We need a holder for an inductive sensor, M12 x 1 and 65 mm long, that finds the home position of a turning joint. It sits on a flat metal plate with two M4 threads, 16 mm apart. Take the midpoint between them as the datum.

The sensor's axis runs parallel to the plate, 36.5 mm above it and square to the line through the two threads. Its sensing face belongs 23 mm ahead of the datum. The target passes about 2 mm from that face, and the sensor's range is 4 mm, so fitters must be able to set the gap and lock it. The only loads are vibration and a tug on the cable. Dust and damp are normal. Each robot has seven, which makes 14 a year.

An L-shape does this job, and standard angle already has it: 30 x 50 x 5 mm in 6063-T6, sawn 30 mm long and anodised. Nothing has to be bent or welded.

The 50 mm leg stands up and is tapped M12 x 1 through its 5 mm wall, 36.5 mm above the seat. The sensor screws through this thread, so turning it sets the gap by 1 mm a turn, and a single nut locks it. Above the thread 7.5 mm of metal is left.

The 30 mm leg lies on the plate, with two 4.5 mm holes 16 mm apart. They are 20 mm from the upright's outer face, which leaves room for the M4 heads beside the upright. The sensor then reaches 43 mm forward from that face to put its tip 23 mm ahead of the screws.

The model, in build123d:

```python
"""Sensor bracket.

The origin is the angle's outer corner, at the middle of its sawn length and 20 mm behind the datum between the two threads.
x runs ahead toward the sensing face, y up from the plate, and z along the sawn length.
Most constants and bores below, with their comments, belong to other parts of the robot; SENSOR_ANGLE and BORES["sensor bracket"] shape this one.
"""

import math
from collections import namedtuple
from build123d import *

BOTH = (-1, 1)
STANDING = (Align.CENTER, Align.CENTER, Align.MIN)
PITCH = {3: 0.5, 4: 0.7, 5: 0.8, 6: 1, 8: 1.25, 10: 1.5, 12: 1}  # M12 is the sensors' fine thread
BAR, BEAM = 35, 70
ARM_BAR = 20
DECK = 890
SOFFIT = DECK - BEAM
SLOT_ROWS = (DECK - BAR / 2, SOFFIT + BAR / 2)
SPAN = 1280
INNER_X = SPAN / 2
RAIL_START = -1045
POST_Y = 770
ARM_BEAM_Y = -195
SHELF_BEAM_Y = 200
BEAM_YS = (-POST_Y, ARM_BEAM_Y, SHELF_BEAM_Y, POST_Y)
DECK_RAIL_XS = (-130, 470)
SHORT_RAIL_LENGTH, LONG_RAIL_LENGTH = POST_Y + ARM_BEAM_Y - BAR, POST_Y + SHELF_BEAM_Y - BAR
ARM_BEAM_LENGTH, ARM_RAIL_X = INNER_X, -25  # the beam stops short of the third arm's rods, and a rail carries its end
ARM_RAIL_LENGTH = SHELF_BEAM_Y - ARM_BEAM_Y - BAR
KEY_HOLE = 7  # lets a hexagon key through to a screw's head in the far slot
FRAME_ANGLE, FRAME_ANGLE_SCREW = (60, 40, 6, 30), 45  # long leg, short leg, wall, length
MAST_Y = BAR - POST_Y
CAMERA_POST_LENGTH = 320
ROOF_POST_X = 100
ROOF_BAR_Y = MAST_Y + BAR
ROOF_BAR_START = -345
RAFTER = (25, 1.5, POST_Y - ROOF_BAR_Y - BAR)
EAVES = 1204
ROOF_POST_LENGTH = EAVES - BAR - DECK
RAFTER_BOLT_YS = [(ROOF_BAR_Y + POST_Y) / 2 + 260 * k for k in range(-2, 3)]  # a 15 m/s gust lifts 25 N at each bush, 0.05 MPa on the foam
RING_END = 62
OUTPUT_LENGTH = 40
BRACKET_HOLES = [(s * 38, y) for s in BOTH for y in (-19, -38)]
PLATE = 10
PLATE_Z = (430, 955)
PLATE_RAIL_SCREW, PLATE_POST_SCREW_ZS = 52, (450, 640)
PLATE_TIE = (54, 640)
BLOCK_HEIGHT = 36.5
LEG_Y = 785
STEER_FACE = 818
SHAFT_D, SLEEVE_D, SOCKET_D = 25, 32, 44
STUB_Z, SLEEVE_Z, SHAFT_Z = (710, 812), (570, 760), (362, 635)
STUB_BOLT_Z, SHAFT_BOLT_Z, SOCKET_BOLT_ZS = 725, 600, (377, 423)
SPRING_PIN = (8, 0.75, 1.5)  # ISO 13337: diameter, wall, chamfer. It fills a drilled hole without play, and its M6 cross bolt goes through it
SOCKET_HOLES = list(zip((SPRING_PIN[0], 6.6), SOCKET_BOLT_ZS))  # only the lower one locates the fork
STRAP_Z = 896
STRAP_SCREW = 56
STRAP_FOOT = (10, 134, 27)
HOME_Z, HOME_GAP = 675, 24
SENSOR_ANGLE = (30, 50, 5, 30)  # foot, upright, wall, length
SENSOR_REACH = 43
SENSOR_SCREWS = [(20, -8), (20, 8)]
LIMIT_Y = 41
LIMIT_SCREW = 23
FLAG_SCREWS = (-35, -23)
STOP_BASE = (12, 62)
STOP_PLATE = 12
STOP_SCREW = 22
ELBOW_Z = 312
ELBOW_SEAT = 20
NECK = 110
AXLE_BLOCK_BOLTS = 80
AXLE_BLOCK_YS = (-84, -150)
HUB_PLATE = 8
ARM_CENTRE, ARM_HEADINGS = (-157, -250), (110, 230, 350)
ARM_BASE = 8
SHOULDER_R = 120
SHOULDER_FACE = OUTPUT_LENGTH - ARM_BAR / 2
ARM_BASE_SCREWS = [(-268, ARM_BEAM_Y), (-30, ARM_BEAM_Y), (DECK_RAIL_XS[0], -295), (DECK_RAIL_XS[0], -350)]
ARM_SENSOR = (88, -14)
VANE_SCREWS = [(0, -13), (0, 13)]
UPPER_ARM, UPPER_ARM_Z = 230, (25, 243)
HUB_R = 19
HUB_SCREWS = (36, 56)
ROD_GAP = 84
WRIST_R = 45
STUD_REACH = 14
CROSS_PIN_D = 10
CROSS_PIN_LENGTH = ROD_GAP - 2 * STUD_REACH
DOG_POINT = (3.5, 2.5)  # ISO 4028 M5; it centres a cross pin by the hole in its middle
WRIST_BLOCK, WRIST_HEIGHT, WRIST_SCREW = (20, 30, 30), 20, 9
PLATFORM, TOOL_CIRCLE = 5, 40
TOOL_HOLES = [(TOOL_CIRCLE / 2 * math.cos(math.radians(a)), TOOL_CIRCLE / 2 * math.sin(math.radians(a))) for a in range(45, 360, 90)]
GRIPPER_SHEET = 4
GRIPPER_LINE = [(-24, -2), (48, -2), (48, -97)]
GRIPPER_FACE = GRIPPER_LINE[1][0] - GRIPPER_SHEET / 2
CLAW_MODULE = 2
CLAW_TEETH = 19
CLAW_SHEET = 5
CLAW_LENGTH = 82
CLAW_X, CLAW_Z = CLAW_MODULE * CLAW_TEETH / 2, -68
JAW, DIG = (20, 30, 3, 24), 20  # tee: web, flange, wall, length. The tips dig in this far before the jaws reach the soil
JAW_PAD = 3
RIB = 1.5
JAW_FACE, JAW_Y = CLAW_X - JAW_PAD + RIB / 2 - 0.05, DIG + JAW[3] / 2 - CLAW_LENGTH
JAW_HOLES = [(-12, -6), (-12, 6)]
CLAW_HOLES = [(JAW_FACE + x, JAW_Y + y) for x, y in JAW_HOLES]
SERVO_OFFSET = -16.5
HORN_CIRCLE = 18
SERVO_HOLES = [(SERVO_OFFSET + a * 37.5, b * 8.5) for a in BOTH for b in BOTH]
DRIVE_HOLE = (5.6, 3.5)  # the heads of the horn's four screws stand in these, so the servo gives torque and bears no claw
BATTERY_BAR, BATTERY_BOLT = (10, 20, 240), 20  # two threaded rods between the batteries draw it down
CHASSIS = (280, 350, 3)
BOARD_AT = (37, 15)
SOCKET_PITCH = 29
BOARD_HOLES = [(s * k * SOCKET_PITCH, -36) for s in BOTH for k in (0.5, 2.5, 4.5)] + [(x, 54) for x in (-150, -60, 12, 114)]
CONTACTOR_YS, CONTACTOR_LINK = (90, 136), (2, 15)  # two in series, joined by a copper bar
SWITCHGEAR = [("Main fuse", -115, -118, 0), ("Bus bar", -60, -118, 0), *[("Contactor", -88, y, 90) for y in CONTACTOR_YS]]  # x, y, heading
SWITCHGEAR_SCREW = 45
LINK_LENGTH = CONTACTOR_YS[1] - CONTACTOR_YS[0] + CONTACTOR_LINK[1]
Bore = namedtuple("Bore", "at along d depth finish", defaults=[""])


def tapped_cores(length, ys=(0,)):
    return [Bore((0, y, z), (0, 0, way), 8, 24, "core tap") for y in ys for z, way in ((0, 1), (length, -1))]


def cross_holes(d, width, zs, ys=(0,), finish=""):
    return [Bore((width / 2, y, z), (-1, 0, 0), d, width, finish) for z in zs for y in ys]


def plate_holes(d, thickness, spots, finish="tap"):
    return [Bore((x, y, thickness), (0, 0, -1), d, thickness, finish) for x, y in spots]


def turned(spots, degrees):
    c, s = math.cos(math.radians(degrees)), math.sin(math.radians(degrees))
    return [(x * c - y * s, x * s + y * c) for x, y in spots]


def four_on(circle):
    return [turned([(circle / 2, 0)], a)[0] for a in range(0, 360, 90)]


def side_hole(d, outside, z, finish="", depth=None):
    return Bore((0, -outside / 2, z), (0, 1, 0), d, depth or outside, finish)


CORES = (-BAR / 2, BAR / 2)
ARM_RAIL_HOLES = cross_holes(KEY_HOLE, BAR, [INNER_X + ARM_RAIL_X], CORES)
BORES = {
    "side rail": cross_holes(KEY_HOLE, BAR, [y - RAIL_START for y in BEAM_YS], CORES),
    "front beam": tapped_cores(SPAN, CORES) + cross_holes(KEY_HOLE, BAR, [INNER_X + x for x in DECK_RAIL_XS], CORES[1:]),
    "arm beam": tapped_cores(ARM_BEAM_LENGTH, CORES)[::2] + ARM_RAIL_HOLES + cross_holes(KEY_HOLE, BAR, [INNER_X + DECK_RAIL_XS[0]], CORES[1:]),
    "shelf beam": tapped_cores(SPAN, CORES) + ARM_RAIL_HOLES + cross_holes(KEY_HOLE, BAR, [INNER_X + DECK_RAIL_XS[1]], CORES[1:]),
    "rear beam": tapped_cores(SPAN, CORES) + [side_hole(KEY_HOLE, BEAM, INNER_X + ROOF_POST_X)],
    "arm rail": tapped_cores(ARM_RAIL_LENGTH, CORES),
    "short rail": tapped_cores(SHORT_RAIL_LENGTH),
    "long rail": tapped_cores(LONG_RAIL_LENGTH),
    "roof post": tapped_cores(ROOF_POST_LENGTH),
    "rear roof bar": [side_hole(KEY_HOLE, BAR, ROOF_POST_X - ROOF_BAR_START)],
    "rafter": cross_holes(6.6, RAFTER[0], (FRAME_ANGLE_SCREW, RAFTER[2] - FRAME_ANGLE_SCREW), [(RAFTER[0] - BAR) / 2])
    + [side_hole(6.6, RAFTER[0], y - ROOF_BAR_Y - BAR / 2) for y in RAFTER_BOLT_YS],
    "contactor link": cross_holes(6.6, CONTACTOR_LINK[0], (CONTACTOR_LINK[1] / 2, LINK_LENGTH - CONTACTOR_LINK[1] / 2)),
    "mast": cross_holes(KEY_HOLE, BAR, [z - SOFFIT for z in (*SLOT_ROWS, EAVES - BAR / 2)]) + [side_hole(9, BAR, z) for z in (305, 445)],
    "camera post": cross_holes(KEY_HOLE, BAR, [z - DECK + CAMERA_POST_LENGTH for z in SLOT_ROWS]),
    "leg plate": plate_holes(6, PLATE, [(s * STRAP_SCREW, STRAP_Z - PLATE_Z[0]) for s in BOTH])
    + plate_holes(6, PLATE, [(s * STOP_SCREW, SLEEVE_Z[0] + STOP_PLATE / 2 - PLATE_Z[0]) for s in BOTH])
    + plate_holes(4, PLATE, [(s * LIMIT_Y, STUB_BOLT_Z + t * LIMIT_SCREW - PLATE_Z[0]) for s in BOTH for t in BOTH])
    + plate_holes(4, PLATE, [(s * (HOME_GAP + SENSOR_REACH - u), HOME_Z + v - PLATE_Z[0]) for s in BOTH for u, v in SENSOR_SCREWS])
    + plate_holes(6.6, PLATE, [(s * PLATE_RAIL_SCREW, z - PLATE_Z[0]) for s in BOTH for z in SLOT_ROWS], "")
    + plate_holes(6.6, PLATE, [(LEG_Y - POST_Y, z - PLATE_Z[0]) for z in PLATE_POST_SCREW_ZS] + [(PLATE_TIE[0], PLATE_TIE[1] - PLATE_Z[0])], ""),
    "motor strap": [Bore((BLOCK_HEIGHT, s * STRAP_SCREW, STRAP_Z - STEER_FACE - RING_END), (-1, 0, 0), 6.6, STRAP_FOOT[0]) for s in BOTH],
    "steering stub": cross_holes(SPRING_PIN[0], SHAFT_D, [STUB_BOLT_Z - STUB_Z[0]]),
    "coupling sleeve": cross_holes(SPRING_PIN[0], SLEEVE_D, [STUB_BOLT_Z - SLEEVE_Z[0]])
    + [side_hole(SPRING_PIN[0], SLEEVE_D, SHAFT_BOLT_Z - SLEEVE_Z[0]), side_hole(6, SLEEVE_D, HOME_Z - SLEEVE_Z[0], "tap")]
    + [Bore((SLEEVE_D / 2, 0, STUB_BOLT_Z + z - SLEEVE_Z[0]), (-1, 0, 0), 5, 6, "tap") for z in FLAG_SCREWS],
    "steering shaft": [side_hole(d, SHAFT_D, z - SHAFT_Z[0]) for d, z in (*SOCKET_HOLES, (SPRING_PIN[0], SHAFT_BOLT_Z))],
    "steering stop": [Bore((BLOCK_HEIGHT, s * STOP_SCREW, STOP_PLATE / 2), (-1, 0, 0), 6.4, STOP_BASE[0]) for s in BOTH],
    "fork socket": [side_hole(d, SOCKET_D, z - ELBOW_Z - ELBOW_SEAT) for d, z in SOCKET_HOLES],
    "angle bracket": [Bore((FRAME_ANGLE_SCREW, 0, 0), (0, 1, 0), 6.6, FRAME_ANGLE[2]), Bore((0, BAR / 2, 0), (1, 0, 0), 6.6, FRAME_ANGLE[2])],
    "hub plate": plate_holes(8, HUB_PLATE, [(s * AXLE_BLOCK_BOLTS / 2, y + NECK) for s in BOTH for y in AXLE_BLOCK_YS]),
    "sensor bracket": [Bore((0, BLOCK_HEIGHT, 0), (1, 0, 0), 12, SENSOR_ANGLE[2], "tap")]
    + [Bore((u, 0, v), (0, 1, 0), 4.5, SENSOR_ANGLE[2]) for u, v in SENSOR_SCREWS],
    "arm base": [b for a in ARM_HEADINGS for b in plate_holes(6, ARM_BASE, turned([(SHOULDER_R + x, SHOULDER_FACE + RING_END + y) for x, y in BRACKET_HOLES], a))]
    + [b for a in ARM_HEADINGS for b in plate_holes(4, ARM_BASE, turned([(ARM_SENSOR[0] + v, ARM_SENSOR[1] - SENSOR_REACH + u) for u, v in SENSOR_SCREWS], a))]
    + plate_holes(6.6, ARM_BASE, [(x - ARM_CENTRE[0], y - ARM_CENTRE[1]) for x, y in ARM_BASE_SCREWS], "sink"),
    "arm hub": [Bore((x, -HUB_R, 0), (0, 1, 0), 5.5, HUB_R - ARM_BAR / 2) for x in HUB_SCREWS] + [Bore((-HUB_R, 0, 0), (1, 0, 0), 5, 13, "tap")]
    + [Bore((x, y, ARM_BAR / 2), (0, 0, -1), 4, 10, "blind tap") for x, y in VANE_SCREWS],
    "cross pin": cross_holes(DOG_POINT[0] + 0.1, CROSS_PIN_D, [CROSS_PIN_LENGTH / 2]),
    "upper arm": cross_holes(CROSS_PIN_D, ARM_BAR, [UPPER_ARM - UPPER_ARM_Z[0]], finish="ream")
    + [Bore((0, 0, UPPER_ARM_Z[1] - UPPER_ARM_Z[0]), (0, 0, -1), 5, 10, "tap")],
    "wrist block": [side_hole(CROSS_PIN_D, WRIST_BLOCK[1], WRIST_HEIGHT, "ream"), Bore((0, 0, WRIST_BLOCK[2]), (0, 0, -1), 5, 6, "tap")]
    + [Bore((0, s * WRIST_SCREW, 0), (0, 0, 1), 4, 9, "blind tap") for s in BOTH],
    "platform": plate_holes(4, PLATFORM, TOOL_HOLES)
    + [b for a in (0, 120, 240) for b in plate_holes(4.5, PLATFORM, turned([(WRIST_R, s * WRIST_SCREW) for s in BOTH], a), "sink")],
    "gripper frame": [Bore((CLAW_X + x, GRIPPER_FACE, CLAW_Z + z), (0, 1, 0), 4, GRIPPER_SHEET, "tap") for x, z in SERVO_HOLES],
    "jaw": [Bore((x, JAW[2] / 2, z), (0, -1, 0), 3.2, JAW[2]) for x, z in JAW_HOLES],
    "claw": plate_holes(3.2, CLAW_SHEET, CLAW_HOLES, ""),
    "claw pivot": [Bore((x, y, 0), (0, 0, 1), *DRIVE_HOLE, "blind") for x, y in four_on(HORN_CIRCLE)],
    "battery bar": cross_holes(6.6, BATTERY_BAR[0], [BATTERY_BAR[2] / 2 + s * BATTERY_BOLT for s in BOTH]),
    "box chassis": plate_holes(4, CHASSIS[2], [(x + u, y + v) for _, x, y, heading in SWITCHGEAR for u, v in turned([(0, s * SWITCHGEAR_SCREW) for s in BOTH], heading)])
    + plate_holes(3, CHASSIS[2], [(BOARD_AT[0] + x, BOARD_AT[1] + y) for x, y in turned(BOARD_HOLES, 90)]),
}
SINK = {4.5: 9.2, 6.6: 13.7}  # ISO 15065 countersinks, by clearance hole


def rod(d, z0, z1, mode=Mode.ADD):
    """A cylinder along z."""
    with Locations((0, 0, z0)):
        Cylinder(d / 2, z1 - z0, align=STANDING, mode=mode)


def outline(points, mode=Mode.ADD):
    """A polygon through points given either way round."""
    area = sum(a[0] * b[1] - a[1] * b[0] for a, b in zip(points, points[1:] + points[:1]))
    Polygon(*(points if area > 0 else points[::-1]), align=None, mode=mode)


def tap_drill(d):
    return round(d - PITCH[d] + 0.01, 1)


def drilled(bores):
    """Cuts holes. A blind one ends in the drill's point, three pitches below its thread."""
    for bore in bores:
        with Locations(Plane(bore.at, z_dir=bore.along)):
            rod(bore.d, 0, bore.depth, Mode.SUBTRACT)
            if bore.finish == "sink":
                Cone(SINK[bore.d] / 2, bore.d / 2, (SINK[bore.d] - bore.d) / 2, align=STANDING, mode=Mode.SUBTRACT)
            if "blind" in bore.finish:
                core, floor = (tap_drill(bore.d), bore.depth + 3 * PITCH[bore.d]) if "tap" in bore.finish else (bore.d, bore.depth)
                rod(core, 0, floor, Mode.SUBTRACT)
                with Locations((0, 0, floor)):
                    Cone(core / 2, 0, 0.3 * core, align=STANDING, mode=Mode.SUBTRACT)


size = SENSOR_ANGLE
bores = BORES["sensor bracket"]

foot, upright, wall, length = size
with BuildPart() as angle:
    with BuildSketch():
        outline([(0, 0), (foot, 0), (foot, wall), (wall, wall), (wall, upright), (0, upright)])
    extrude(amount=length / 2, both=True)
    drilled(bores)

result = angle.part
```
